In a small mirror motor, a fixed coil surrounds a magnet rotor. This part carries the coil. Datum: middle of the coil on the rotor's axis, z along it; mm.

- The rotor, diameter 5.7, turns inside without touching. The magnetic gap should be small.
- The steel housing's bore is 12. Bearing parts begin at z ±8.2.
- The coil has two saddle-shaped lobes, on the +x and −x sides, each of 50 turns of 0.355 self-bonding wire. It is 15 long. Each lobe needs something to be wound round.
- The wire is baked solid in an oven with this part inside it.
- Two 1.5 mm pins come through the housing along x at z 0, with their tips 4 from the axis. They stop the coil from turning under 0.007 N·m.
- The part must insulate.
- 2,000 a year.

Insulation, oven heat and a thin wall lead to moulded PBT with 30% glass. It is a tube 15 mm long and 7.8 mm outside, with a rib on each side for a lobe to be wound round.

The bore is 6 mm at the middle, 0.15 mm clear of the rotor. It opens by 0.5° towards both ends, because two core slides meet in the middle and have to draw out. The wall there is 0.9 mm, which keeps the gap between magnet and steel small.

The ribs are 6 mm along the axis and 4 mm across, drafted by 0.5° along the mould's pull. They end on a diameter of 11.7 mm, 0.15 mm short of the housing. A 1.55 mm hole in each takes a pin. At about 5 mm radius each pin carries 7 / (2 × 5) = 0.7 N, which is little for the plastic. Edges where rib meets tube have 0.25 mm radii.

The part in CadQuery (millimetres):

```python
"""Galvo bobbin. A tube with a rib for each lobe of the winding; pulled along x.

Here z counts from the housing's front face; the coil's middle is at GALVO_MID, 12.8.
"""

import cadquery as cq

GALVO_D = 16
GALVO_BORE = 12
COIL_Z = 5.3
COIL_L = 15
COIL_D = GALVO_BORE - 0.3
BOBBIN_BORE = 6
BOBBIN_D = 7.8
BOBBIN_R = 0.25
BOBBIN_RIB = (6, 4)
BOBBIN_DRAFT = 0.5
BOBBIN_PIN_HOLE = 1.55
GALVO_MID = COIL_Z + COIL_L / 2


def barrel(d, z0, z1):
    return cq.Workplane("XY", origin=(0, 0, z0)).circle(d / 2).extrude(z1 - z0)


def side_holes(z, x, d, depth):
    """The same hole on the +x and -x sides, from x outward."""
    return (
        cq.Workplane("YZ", origin=(x, 0, z))
        .circle(d / 2)
        .extrude(depth)
        .mirror("YZ", union=True)
    )


# Both halves of the bore, drafted from the middle.
bobbin_bore = (
    cq.Workplane("XY", origin=(0, 0, GALVO_MID))
    .circle(BOBBIN_BORE / 2)
    .extrude(COIL_L / 2, both=True, taper=-BOBBIN_DRAFT)
)

# Where the ribs meet the tube.
reach = BOBBIN_D / 2 + 0.1
rib_roots = cq.selectors.BoxSelector(
    (-reach, -reach, GALVO_MID - BOBBIN_RIB[0]),
    (reach, reach, GALVO_MID + BOBBIN_RIB[0]),
    boundingbox=True,
)

bobbin = (
    cq.Workplane("YZ", origin=(0, 0, GALVO_MID))
    .slot2D(*BOBBIN_RIB, angle=90)
    .extrude(GALVO_BORE / 2, both=True, taper=BOBBIN_DRAFT)
    .intersect(barrel(COIL_D, COIL_Z, COIL_Z + COIL_L))
    .union(barrel(BOBBIN_D, COIL_Z, COIL_Z + COIL_L))
    .edges(rib_roots)
    .fillet(BOBBIN_R)
    .cut(bobbin_bore)
    .cut(side_holes(GALVO_MID, BOBBIN_D / 2, BOBBIN_PIN_HOLE, (GALVO_D - BOBBIN_D) / 2))
)

result = bobbin
```
